This lid closes the top of a spectrophotometer's sample compartment and slides back to open it. 1,000 are needed a year. Distances run back from the front door's rear face, sideways from the centre line and up from the deck's top.

- Cover an opening 200 mm wide that ends 247.3 mm back; keep out room light.
- Lie flush with the door, which is 268 mm wide and 14 mm high.
- Run along two deck rails, 2 mm wide and high, centred 129.8 mm to each side.
- Carry two runners below the 3 mm deck, their tops at -3.3 mm. Each has two screw holes, 95 mm aside, 16 and 44 mm back.
- Slide 200 mm. The opening's ends, 12.7 and 247.3 mm back, may serve as stops; the front one is broken by a gap, 88 mm to each side, that runs on to the door.
- When open, pass the deck's end at 413 mm without rubbing the level cover beyond.
- Give a gloved hand a hold for 7 N.
- Withstand ethanol wiping.

A visible cover with a hold, skirts and screw points suits one injection moulding in PC-ABS; 1,000 a year carries the tool. Walls are 3 mm with 1° of draft. The lid is 257.5 mm long, so it laps the opening's rear edge by about 11 mm.

Notches 2.5 mm high through the front and rear skirts let the rails pass. Their outer sides line up with the side skirts, which gives one unbroken guiding face with 0.3 mm of play. Along the sides, the skirts and rails together block light, but both ends need more.

At the rear, the relieved skirt stands 0.5 mm above the deck. The deck's designer is asked for a rib 2 mm wide and 3 mm high, 250 to 252 mm back, that reaches over both rails to 130.2 mm on each side. Light that slips under the 3 mm thick skirt rises by 0.5 mm in 3 mm at most, so it is no more than 1 mm high where it meets the rib, 6 mm in. The rib also shuts most of the 0.5 mm that the notches leave above the rails. It stands 3 mm clear of the shut lid's rear skirt and 2.7 mm clear of the open lid's bosses. Until the deck has this rib, the lid lets in light at the rear, so the rib must be settled before the lid is made.

At the front, the joint with the door lies straight above the opening, so even 0.3 mm would let light in. A strip of black nylon pile tape with acrylic adhesive, 3 mm wide and 1 mm thick, fills it. The strip runs along the front skirt's top edge and down both ends to its foot, where it faces the door's top and side walls, and is cut in one piece to follow the rounded corners. The joint is 0.5 mm wide at its foot and 0.7 mm at its top, which squeezes the tape by 0.5 to 0.3 mm; a foot of 0.3 mm would crush it and could hold the lid off its front stop. Nylon and acrylic adhesive bear a wipe with ethanol.

Four bosses reach down through the opening to the runners. They are 6.5 mm across at the tip and also meet the opening's ends, so the lid needs no separate stops. The last 47 mm of the underside is relieved by 0.5 mm, because that part runs past the deck when open.

The hold is an arch 86 mm wide and 7 mm high, with a steep front face to push against. The mould's gate sits on the front skirt, behind the door and below the tape.

The model, in build123d:

```python
"""Lid: x runs sideways from the centre line, y back, z up. The door's rear face is at y = 22, the deck's top at z = 331."""

from build123d import *

CUT = Mode.SUBTRACT
UP = (Align.CENTER, Align.CENTER, Align.MIN)
DEPTH = 700
HEIGHT = 345
WALL, DRAFT, GAP = 3, 1, 0.3
ROOT_R = WALL / 2
MODULE_TOP = 331
LID_HALF = 134
LID_REAR = 280
LID_TRAVEL = 200
DECK_REAR = 435
RAIL_X = LID_HALF - 4.2
RAIL_NOTCH = (RAIL_X + 1.3, RAIL_X - 1.8, 2.5)  # one unbroken guiding face through the lid's skirts
LID_RELIEF_Y, LID_RELIEF = DECK_REAR - LID_TRAVEL - 2, 0.5  # the open lid's tail clears the white top
GRIP_Y, GRIP_W, GRIP_H = 60, 86, 7
LINER_FRONT = 22
DOOR_JOINT = 0.5  # at the front skirt's foot; squeezes its 1 mm pile tape against the door
DECK_UNDER = MODULE_TOP - WALL
RUNNER_X = 95
RUNNER_Y = 52
RUNNER_PITCH = 28
RUNNER_SCREWS = [(s * RUNNER_X, RUNNER_Y + t * RUNNER_PITCH / 2) for s in (-1, 1) for t in (-1, 1)]


def at(points, z=0, plane=Plane.XY, flip=False):
    """Places on a plane, looking along its normal or against it."""
    return [plane.location * Location((x, y, z), (180 * flip, 0, 0)) for x, y in points]


def block(x0, x1, y0, y1, z0, z1, mode=Mode.ADD):
    with Locations(((x0 + x1) / 2, (y0 + y1) / 2, (z0 + z1) / 2)):
        Box(abs(x1 - x0), abs(y1 - y0), abs(z1 - z0), mode=mode)


def outline(*corners):
    """A face from corners (x, y) or (x, y, radius)."""
    with BuildSketch(mode=Mode.PRIVATE) as sketch:
        Polygon(*[c[:2] for c in corners], align=None)
        for x, y, r in (c for c in corners if c[2:] and c[2]):
            fillet(sketch.vertices().sort_by_distance((x, y, 0))[0], r)
    return sketch.face()


def oblong(x0, x1, y0, y1, r=0, inset=0):
    x0, x1, y0, y1, r = x0 + inset, x1 - inset, y0 + inset, y1 - inset, r and max(r - inset, 0.8)
    return outline((x0, y0, r), (x1, y0, r), (x1, y1, r), (x0, y1, r))


def prism(face, z0, z1, taper=0, mode=Mode.ADD):
    """The face, drawn from z0 to z1 and narrowing by the taper."""
    face = face if (face.normal_at().Z > 0) == (z1 > z0) else -face
    return extrude(Pos(0, 0, z0) * face, abs(z1 - z0), taper=taper, mode=mode)


def bosses(points, root, tip, d=6.5, pilot=2.3):
    """Drafted screw bosses that hang from a wall."""
    high = root - tip
    with Locations(*at(points, tip)):
        Cone(d / 2, d / 2 + high / 80, high, align=UP)
        Cone(pilot / 2, pilot / 2 - high / 100, high, align=UP, mode=CUT)


def lid_body(inset=0):
    radius = (GRIP_W ** 2 / 4 + GRIP_H ** 2) / (2 * GRIP_H)
    with BuildPart(mode=Mode.PRIVATE) as grip:
        with Locations((0, GRIP_Y, HEIGHT + GRIP_H - radius)):
            Sphere(radius - inset, rotation=(0, 90, 0))
        split(bisect_by=Plane((0, GRIP_Y + inset, HEIGHT), z_dir=(0, 1, -0.05)))
        if inset:
            fillet(grip.faces().filter_by(GeomType.PLANE).edges(), ROOT_R)
        split(bisect_by=Plane.XY.offset(HEIGHT - inset - 1))
    with BuildPart(mode=Mode.PRIVATE) as body:
        prism(oblong(-LID_HALF, LID_HALF, LINER_FRONT + DOOR_JOINT, LID_REAR, 0, inset), MODULE_TOP, HEIGHT - inset, DRAFT)
        fillet(body.faces().sort_by(Axis.Z)[-1].edges().filter_by(Axis.Y), 7 - inset)
        if inset:
            ends = body.faces().sort_by(Axis.Y)
            fillet([e for end in (ends[0], ends[-1]) for e in end.edges().sort_by(Axis.Z)[1:]], ROOT_R)
        add(grip.part)
    return body.part


with BuildPart() as lid:
    add(lid_body())
    add(lid_body(WALL), mode=CUT)
    for s in (-1, 1):
        block(s * RAIL_NOTCH[0], s * RAIL_NOTCH[1], 0, DEPTH, MODULE_TOP, MODULE_TOP + RAIL_NOTCH[2], CUT)
    block(-LID_HALF, LID_HALF, LID_RELIEF_Y, LID_REAR, MODULE_TOP, MODULE_TOP + LID_RELIEF, CUT)
    bosses(RUNNER_SCREWS, HEIGHT - WALL, DECK_UNDER - GAP)

result = lid.part
```
